Design the upright hollow shaft of a wafer spin coater. It turns a chuck at up to 12,000 rpm and carries its vacuum, -85 kPa. Measured in mm down from its top end, on which the chuck's socket rests:

- Chuck: bore 12, socket 18 deep, its lowest 9 widened to 13, with a cone 1.5 long from there into the 12. Notches 2.1 wide run 7.5 up from the mouth. It must seal, be driven, and pull off by hand.
- Lip seal for a 14 shaft: 20 to 25.
- Bearing 6002, bore 15: 33 to 42, pressed down with 50 N.
- Motor rotor between two balance rings, bore 16: 63 to 103, bonded.
- Bearing 6001, bore 12: 128 to 136; it locates the shaft both ways.
- Encoder hub, bore 10: 147 to 163.
- Vacuum seal's shank, 6.02 x 6, pressed into the foot at 164.

Peak torque is 0.95 N m, and a hand may press down with 150 N. Resist and solvents reach top and bore. 200 a year.

Bearings, rotor and chuck slide on from either end, so the diameters fall both ways from an 18.5 mm collar. The 15 mm bearing passes clear over the 14 mm seal track and cannot score it.

420 stainless stands the solvents and can be hardened where the lip rubs, at π × 0.014 × 200 = 8.8 m/s. The shaft is gun drilled from both ends, 5 mm above and 5.5 mm below, turned and ground on centres in that bore, and balanced with its rotor.

Bearing seats are 0.005 mm over size; the rotor's is 0.02 mm under, for adhesive. Hand and spring press a 15 mm shoulder onto the lower bearing: 200 N / 64 mm² = 3 MPa. A circlip under the bearing holds the shaft the other way.

A cross hole 12.5 mm down takes the 2 mm pin that drives the chuck. Above it an O-ring in a 9.6 mm groove stands 12.6 mm across, so it passes the notched 13 mm mouth untouched and seals in the 12 mm bore.

The part in OpenSCAD (millimetres):

```openscad
// Spindle shaft. The bore is drilled from both ends, and steps where the halves meet.
// z runs upward, and its zero lies 52 below the shaft's top end.

$fn = 96;

LEAD_SLOPE = tan(30);  // lead-ins for seals and press fits
O_RING_GROOVE_W = 2;  // for a cord of 1.5
NOSE_L = 32;
ROTOR_BORE = 16;
ROTOR_L = 32;
ROTOR_TOP = -15;
BALANCE_RING_T = 4;
ROTOR_SEAT = [ROTOR_TOP - ROTOR_L - BALANCE_RING_T, ROTOR_TOP + BALANCE_RING_T];
UPPER_BEARING = [15, 32, 9];
UPPER_BEARING_Z = 10;
LIP_SEAL = [14, 24, 5];
LOWER_BEARING = [12, 28, 8];
LOWER_BEARING_Z = -84;
UPPER_BEARING_TOP = UPPER_BEARING_Z + UPPER_BEARING[2];
LOWER_BEARING_TOP = LOWER_BEARING_Z + LOWER_BEARING[2];
ENCODER_BORE = 10;
SHAFT_FOOT = -112;
SHAFT_TIP = 52;
SHAFT_BORE = 5;
SHAFT_COLLAR_D = 18.5;
SHAFT_NOSE_D = 12;
SHAFT_RING_ROOT = 9.6;
SHAFT_RING_Z = 47;
SHAFT_FOOT_BORE = 5.5;
SHAFT_MIDDLE = (SHAFT_FOOT + SHAFT_TIP) / 2;
SHAFT_LAND_D = 13;  // wider than the O-ring, 12.6, so that the chuck's notches pass clear over it
SHAFT_LAND_TOP = 42;
CIRCLIP_GROOVE_D = 11.5;
CIRCLIP_GROOVE_W = 1.1;
SHAFT_STEP_Z = LOWER_BEARING_Z - 5;
UNDERCUT_W = 1.5;
UNDERCUT_DEPTH = 0.2;
SEAT_K5 = 0.005;  // the middle of ISO 286 k5; the bearings have C3 clearance
SHAFT_SEATS = [  // ground: diameter, from, to
    [LOWER_BEARING[0] + SEAT_K5, LOWER_BEARING_Z, LOWER_BEARING_TOP - UNDERCUT_W],
    [ROTOR_BORE - 0.02, ROTOR_SEAT[0], ROTOR_SEAT[1] - UNDERCUT_W],
    [UPPER_BEARING[0] + SEAT_K5, UPPER_BEARING_Z + UNDERCUT_W, UPPER_BEARING_TOP],
    [LIP_SEAL[0], UPPER_BEARING_TOP + 1 + UNDERCUT_W, NOSE_L + 0.5],  // hardened; the bearing passes clear over it
    [SHAFT_LAND_D - 0.03, NOSE_L + 1.5 + UNDERCUT_W, SHAFT_LAND_TOP],
    [SHAFT_NOSE_D - 0.03, SHAFT_LAND_TOP + 0.5 + UNDERCUT_W, SHAFT_TIP - 1]
];
DRIVE_PIN = [2, 18];
DRIVE_PIN_Z = 39.5;
PRESS = 0.02;
CONE_SHANK = [6, 6];
CONE_SOCKET_L = 7;

lower = SHAFT_SEATS[0][0] / 2;
rotor = SHAFT_SEATS[1][0] / 2;
upper = SHAFT_SEATS[2][0] / 2;
track = SHAFT_SEATS[3][0] / 2;
land = SHAFT_SEATS[4][0] / 2;
nose = SHAFT_SEATS[5][0] / 2;

lower_from = SHAFT_SEATS[0][1];
rotor_from = SHAFT_SEATS[1][1];
upper_from = SHAFT_SEATS[2][1];
track_from = SHAFT_SEATS[3][1];
land_from = SHAFT_SEATS[4][1];
nose_from = SHAFT_SEATS[5][1];

lower_to = SHAFT_SEATS[0][2];
rotor_to = SHAFT_SEATS[1][2];
upper_to = SHAFT_SEATS[2][2];
track_to = SHAFT_SEATS[3][2];
land_to = SHAFT_SEATS[4][2];
nose_to = SHAFT_SEATS[5][2];

inner = SHAFT_BORE / 2;
wider = SHAFT_FOOT_BORE / 2;
socket = CONE_SHANK[0] / 2;
collar = SHAFT_COLLAR_D / 2;
encoder = ENCODER_BORE / 2 - 0.015;
pilot = LOWER_BEARING[0] / 2 - 0.02;
waist = ROTOR_BORE / 2 - 0.5;

// The section of a turned groove, down to that radius and upward from that height.
module groove(root, start, width) {
    translate([root, start]) square([root, width]);
}

module o_ring_groove(root_d, middle) {
    groove(root_d / 2, middle - O_RING_GROOVE_W / 2, O_RING_GROOVE_W);
}

// Half the section of the shaft, as radius and height.
module profile() {
    polygon([
        [inner + LEAD_SLOPE, SHAFT_TIP], [inner, SHAFT_TIP - 1], [inner, SHAFT_MIDDLE], [wider, SHAFT_MIDDLE],
        [wider, SHAFT_FOOT + CONE_SOCKET_L], [socket, SHAFT_FOOT + CONE_SOCKET_L],
        [socket, SHAFT_FOOT + 1], [socket + LEAD_SLOPE, SHAFT_FOOT],  // the bore ends in centres of 60 degrees
        [encoder - 0.3, SHAFT_FOOT], [encoder, SHAFT_FOOT + 0.5], [encoder, SHAFT_STEP_Z],
        [pilot - LEAD_SLOPE, SHAFT_STEP_Z], [pilot, SHAFT_STEP_Z + 1], [pilot, lower_from],
        [lower, lower_from], [lower, LOWER_BEARING_TOP],
        [waist, LOWER_BEARING_TOP], [waist, rotor_from - 1], [rotor, rotor_from], [rotor, ROTOR_SEAT[1]],
        [collar, ROTOR_SEAT[1]], [collar, UPPER_BEARING_Z],
        [upper, UPPER_BEARING_Z], [upper, upper_to], [track, upper_to + 1], [track, track_to],
        [land, track_to + 1], [land, land_to], [land - LEAD_SLOPE / 2, land_to + 0.5],
        [nose, land_to + 0.5], [nose, nose_to], [nose - LEAD_SLOPE, SHAFT_TIP]
    ]);
}

difference() {
    rotate_extrude()
        difference() {
            profile();
            for (cut = [[LOWER_BEARING[0], lower_to],
                        [ROTOR_BORE, rotor_to],
                        [UPPER_BEARING[0], upper_from - UNDERCUT_W],
                        [LIP_SEAL[0], track_from - UNDERCUT_W],
                        [SHAFT_LAND_D, land_from - UNDERCUT_W],
                        [SHAFT_NOSE_D, nose_from - UNDERCUT_W]])
                groove(cut[0] / 2 - UNDERCUT_DEPTH, cut[1], UNDERCUT_W);  // run-outs for the grinding wheel
            groove(CIRCLIP_GROOVE_D / 2, lower_from - CIRCLIP_GROOVE_W, CIRCLIP_GROOVE_W);
            o_ring_groove(SHAFT_RING_ROOT, SHAFT_RING_Z);
        }
    translate([0, 0, DRIVE_PIN_Z])
        rotate([0, 90, 0])
            cylinder(d = DRIVE_PIN[0] - PRESS, h = 2 * SHAFT_NOSE_D, center = true);
}
```
